Background: an 80 mm mecanum wheel is split at its middle plane, and this is the half on the robot's side. Heights are measured from that plane.

Requirements:
- Hold one end of each of nine free rollers. Their axes lie at 45 degrees, slanted like a left-hand thread, with their middles on a radius of 32.5 in the middle plane, the first at 90 degrees. Each roller is 36 long and 10.8 across its ends, and turns on a 2.5 x 42 steel pin.
- The pins must stay put while the other half is fitted.
- The other half has a floor 2 thick, with 3.1 mm holes at radius 15.5 (30, 150 and 270 degrees) and bosses for 2.9 mm screws midway between them. The screws enter from this side.
- A brass hexagon, 13 across flats, drives the wheel without play. It ends at height 2, and its 5.6 mm nose goes on through. An M4 screw in the nose, the wheel screw, draws the wheel onto the hexagon.
- 60 N on the wheel, 0.6 N·m peak.
- Stay below height 20 and clear of the floor.
- 2,000 a year.

Nine slanted pockets would be costly to machine, so this half is moulded in ABS. Each pocket opens toward the middle plane, which lets a plain two-part mould form them all.

The pockets are 2.44 wide and pinch the 2.5 pins, so each roller stands by itself during assembly. The pin sits 2.7 deep. The pocket is round only on the half away from its mouth, so the side under load bears on about 1.25 × 2.7 mm²: 60 N at the roller's end is 18 MPa there, under half of the 40 MPa or so at which ABS yields. Lobe faces stand 18.3 from the roller's middle, for 0.3 of play each end. The lobes stop at a radius of 38.1, 1.9 off the floor.

Three pegs, 3 across and 8 long, enter the other half's holes and line it up before it meets the pins.

The hexagon socket tapers with the draft to 12.94 at its floor, so it grips the 13 mm coupling by 0.06 when drawn home. At 0.6 N·m each flat takes about 40 N on the tight 10 mm² near the floor, or 4 MPa. Three ribs tie the hub to the drum.

CAD program (CadQuery, mm):

```python
"""Inner half right."""

from math import atan2, cos, degrees, hypot, radians, sin, tan
import cadquery as cq

WHEEL_R = 40
DRAFT = 0.6
RIB = 1.6
M3_CLEAR = 3.4
ROLLERS = 9
ROLLER_ANGLE = 45
ROLLER_CIRCLE = 32.5
ROLLER_L = 36
ROLLER_END_R = 5.4
ROLLER_PLAY = 0.3
PIN_SEATS = (2.44, 2.56)  # the inner half pinches each pin and holds it up, the outer half slips over them
PIN_ROOM = 42.3  # between both halves
PIN_FUNNEL = 6  # lead-in of the seats, degrees a side
LOBE_R = 4.5
LOBE_TIP_R = 38.1
LOBE_NOSE_Y = 36.7
LOBE_ROOT_R = 28.3
LOBE_Z = (14.3, 16.6, 17.5)  # inner face, start of the edge's bevel, outer face
WHEEL_RIM = (26.6, 25.2, 18.5)  # radius at its foot and its top, height
DRUM_R = 22.3  # inside
DRUM_WALL = 2
WHEEL_SCREW_CIRCLE = 15.5
WHEEL_BOSS_H = 10
WHEEL_PEG = (3, 8)  # diameter, length: they clock the halves before the pins meet their seats
HUB = (20, 14)  # diameter, height
HUB_GRIP = 0.06  # interference across the flats
COUPLING_AF = 13
WHEEL_BORE = 5.7


def lean(height, angle=DRAFT):
    return height * tan(radians(angle))


def polar(radius, angle):
    return radius * cos(radians(angle)), radius * sin(radians(angle))


def pillars(places, diameter, wide_z, narrow_z, angle=DRAFT):
    """Round bosses or cored holes with draft."""
    height = abs(narrow_z - wide_z)
    cone = cq.Solid.makeCone(
        diameter / 2,
        diameter / 2 - lean(height, angle),
        height,
        cq.Vector(0, 0, wide_z),
        cq.Vector(0, 0, narrow_z - wide_z),
    )
    return cq.Workplane("XY").pushPoints(places).eachpoint(lambda place: cone.moved(place))


LOBE_FACE = ROLLER_L / 2 + ROLLER_PLAY  # from the roller's middle, along its axis
ROLLER_PLANE = cq.Plane(
    origin=(0, ROLLER_CIRCLE, 0),
    xDir=(0, 1, 0),
    normal=(cos(radians(ROLLER_ANGLE)), 0, sin(radians(ROLLER_ANGLE))),
)
ROLLER_TURNS = [-360 * k / ROLLERS for k in range(ROLLERS)]
WHEEL_SCREWS = [polar(WHEEL_SCREW_CIRCLE, 90 + 120 * k) for k in range(3)]
WHEEL_PEGS = [polar(WHEEL_SCREW_CIRCLE, 30 + 120 * k) for k in range(3)]


def lobe_outline():
    """Nine lobes: each has a steep round side toward its roller and a ramp down to the next."""
    x = LOBE_FACE * cos(radians(ROLLER_ANGLE))
    nose = LOBE_R * cos(radians(ROLLER_ANGLE))
    root = polar(LOBE_ROOT_R - 1, 70.5)
    corners = [root, (x - nose + 0.3, LOBE_NOSE_Y), polar(LOBE_TIP_R + 0.5, 59.5)]
    points = [polar(hypot(*corner), degrees(atan2(corner[1], corner[0])) + turn) for turn in ROLLER_TURNS for corner in corners]
    outline = cq.Face.makeFromWires(cq.Wire.makePolygon([cq.Vector(*point) for point in points[::-1]], close=True))
    for corner, radius in zip(corners, (1.3, 3.6, 7)):
        outline = outline.fillet2D(radius, [v for v in outline.Vertices() if abs(v.Center().Length - hypot(*corner)) < 0.001])
    return cq.Workplane("XY").add(outline.outerWire()).toPending()


def wheel_dish(seat):
    """Lobed plate and drum, common to both halves of a wheel."""
    inner_z, bevel_z, face_z = LOBE_Z
    lug = (  # the thick end of a lobe, square to its roller
        cq.Workplane(ROLLER_PLANE)
        .workplane(offset=LOBE_FACE)
        .moveTo(LOBE_R, 0)
        .lineTo(LOBE_R, 2 * LOBE_R)
        .lineTo(-LOBE_R, 2 * LOBE_R)
        .lineTo(-LOBE_R, 0)
        .threePointArc((0, -LOBE_R), (LOBE_R, 0))
        .close()
        .extrude(9)
    )
    relief = (  # room for the roller's end
        cq.Workplane(ROLLER_PLANE)
        .workplane(offset=LOBE_FACE)
        .circle(ROLLER_END_R + 0.6)
        .extrude(-8)
    )
    end_x = PIN_ROOM / 2 * cos(radians(ROLLER_ANGLE))
    mouth = seat / 2 + lean(LOBE_R, PIN_FUNNEL)
    shaft_x = end_x + seat / 2 * sin(radians(ROLLER_ANGLE)) + lean(face_z)
    shaft = (  # the funnel's end stands along the axle
        cq.Workplane("XY", origin=(shaft_x - 6, ROLLER_CIRCLE - 0.5, 0))
        .placeSketch(cq.Sketch().rect(12, 2 * mouth + 1.2 + 2 * lean(face_z)).vertices().fillet(1.4))
        .extrude(face_z, taper=DRAFT)
    )
    pocket = (  # holds the pin's end, and opens in a funnel toward the other half
        cq.Workplane(ROLLER_PLANE)
        .workplane(offset=LOBE_FACE - 3)
        .moveTo(-seat / 2, 0)
        .lineTo(-seat / 2, -0.5)
        .lineTo(-mouth, -0.5 - LOBE_R)
        .lineTo(mouth, -0.5 - LOBE_R)
        .lineTo(seat / 2, -0.5)
        .lineTo(seat / 2, 0)
        .threePointArc((0, seat / 2), (-seat / 2, 0))
        .close()
        .extrude(PIN_ROOM / 2 - LOBE_FACE + 3)
        .intersect(shaft)
    )
    lobes = (
        lobe_outline()
        .extrude(bevel_z - 9, taper=1)
        .mirror("XY")
        .union(lobe_outline().extrude(face_z - bevel_z, taper=35))
        .translate((0, 0, bevel_z))
    )

    dish = cq.Workplane("XY", origin=(0, 0, inner_z)).circle(WHEEL_R + 1).extrude(face_z - inner_z)
    for turn in ROLLER_TURNS:
        dish = dish.union(lug.rotate((0, 0, 0), (0, 0, 1), turn))
    dish = dish.intersect(lobes)
    for turn in ROLLER_TURNS:
        dish = dish.cut(relief.rotate((0, 0, 0), (0, 0, 1), turn))
        dish = dish.cut(pocket.rotate((0, 0, 0), (0, 0, 1), turn))

    foot_r, top_r, rim_z = WHEEL_RIM
    outside = DRUM_R + DRUM_WALL
    drum = (
        cq.Workplane("XZ")
        .polyline([(0, 0), (outside - 0.8, 0), (outside - lean(inner_z, 1), 0.6), (outside, inner_z), (outside, face_z), (foot_r, face_z), (top_r, rim_z), (0, rim_z)])
        .close()
        .revolve(360, (0, 0, 0), (0, 1, 0))
    )
    hollow = (
        cq.Workplane("XZ")
        .polyline([(0, DRUM_WALL), (DRUM_R - lean(rim_z - DRUM_WALL, 1), DRUM_WALL), (DRUM_R, rim_z - 0.5), (DRUM_R + 0.5, rim_z), (0, rim_z)])
        .close()
        .revolve(360, (0, 0, 0), (0, 1, 0))
        .faces("<Z")
        .edges()
        .fillet(1)
    )
    bore = cq.Workplane("XY").circle(WHEEL_BORE / 2).extrude(DRUM_WALL)
    return dish.union(drum).cut(hollow).cut(bore)


socket = (  # the wheel screw draws its tapered floor end tight on the coupling's flats
    cq.Workplane("XY")
    .polygon(6, (COUPLING_AF - HUB_GRIP + 2 * lean(HUB[1] - DRUM_WALL)) / cos(radians(30)))
    .extrude(HUB[1] - DRUM_WALL, taper=DRAFT)
    .mirror("XY")
    .translate((0, 0, HUB[1]))
)
rib_x0, rib_x1 = HUB[0] / 2 - 1.5, DRUM_R + 0.8
rib = (
    cq.Workplane("XY", origin=((rib_x0 + rib_x1) / 2, 0, DRUM_WALL - 0.5))
    .rect(rib_x1 - rib_x0, RIB)
    .extrude(WHEEL_BOSS_H - DRUM_WALL + 0.5, taper=DRAFT)
)

half = wheel_dish(PIN_SEATS[0]).union(pillars([(0, 0)], HUB[0], DRUM_WALL, HUB[1], 1))
for k in range(3):
    half = half.union(rib.rotate((0, 0, 0), (0, 0, 1), 30 + 120 * k))
half = (
    half.cut(socket)
    .cut(pillars([(0, 0)], COUPLING_AF + 3.2, HUB[1], HUB[1] - 1.4, 45))  # lead-in
    .union(pillars(WHEEL_PEGS, WHEEL_PEG[0], 0, 1 - WHEEL_PEG[1]))
    .union(pillars(WHEEL_PEGS, WHEEL_PEG[0] - 2 * lean(WHEEL_PEG[1] - 1), 1 - WHEEL_PEG[1], -WHEEL_PEG[1], 30))
    .cut(cq.Workplane("XY").pushPoints(WHEEL_SCREWS).circle(M3_CLEAR / 2).extrude(DRUM_WALL))
)

result = half
```
